Each upright pivot of a monitor arm turns about a pin that also sets its friction. From the bottom of a 20 mm seat, 10 mm deep, follow an 8 mm friction collar and a 30 mm thick link with a 20 mm bush. A 41 mm recess in the link's far face leaves 9.1 mm above the bush for its 1.5 mm flange, a pair of disc springs and whatever presses on them. The springs are 40 mm across with a 20.4 mm bore, and give 760 N when squeezed to 3.6 mm. An M8 thread continues below the seat. The monitor and links, about 9 kg taken at 0.47 m, bend the pin with 41 N·m. Three pivots in each stand make 90 pins a year.

Friction should not depend on how hard someone tightens a screw. The pin therefore bottoms in its seat, and its length alone squeezes the springs.

It is 48 mm long: 10 mm of seat, 8 mm of collar and 30 mm of link. The 4 mm head ends flush with the link and leaves exactly 3.6 mm for the springs, which then press with 760 N. At 40 mm the head covers them fully and still turns free in the recess.

I turn the pin from stainless 303, since it runs in a bush and may get wet. The shank is 19.95 mm. A 9 mm bore takes an M8 screw, whose head sinks into a 14 mm counterbore 9 mm deep, so nothing stands out.

At the collar the section is 20 mm with a 9 mm bore, or 753 mm³. There 41 N·m give 54 MPa.

The part in CadQuery (millimetres):

```python
"""Monitor pin."""

import cadquery as cq

LEAD = 0.5  # lead-in chamfer on shafts and bores
CLEARANCE = {3: 3.4, 4: 4.5, 5: 5.5, 6: 6.6, 8: 9, 10: 11, 12: 13.5}
COUNTERBORE = {3: 6.5, 4: 8, 5: 10, 6: 11, 8: 15, 10: 18}
MONITOR_LINK_T = 30
COLLAR_T = 8
MONITOR_PIN_D, MONITOR_PIN_SEAT, PIN_HEAD_D, PIN_HEAD_T = 20, 10, 40, 4
MONITOR_PIN_L = MONITOR_PIN_SEAT + COLLAR_T + MONITOR_LINK_T

grip = MONITOR_PIN_L - 9
head_z = MONITOR_PIN_L - PIN_HEAD_T
shaft_r = (MONITOR_PIN_D - 0.05) / 2
head_r = PIN_HEAD_D / 2
bore_r = CLEARANCE[8] / 2
counterbore_r = (COUNTERBORE[8] - 1) / 2

# Half the section of the pin along Z
outside = [
    (shaft_r - LEAD, 0),
    (shaft_r, LEAD),
    (shaft_r, head_z),
    (head_r - LEAD, head_z),
    (head_r, head_z + LEAD),
    (head_r, MONITOR_PIN_L - LEAD),
    (head_r - LEAD, MONITOR_PIN_L),
]
bore = [
    (bore_r + LEAD, 0),
    (bore_r, LEAD),
    (bore_r, grip - LEAD),
    (bore_r + LEAD, grip),
    (counterbore_r, grip),
    (counterbore_r, MONITOR_PIN_L - LEAD),
    (counterbore_r + LEAD, MONITOR_PIN_L),
]

pin = (
    cq.Workplane("XZ")
    .polyline(outside + bore[::-1])
    .close()
    .revolve(360, (0, 0, 0), (0, 1, 0))
)

result = pin
```
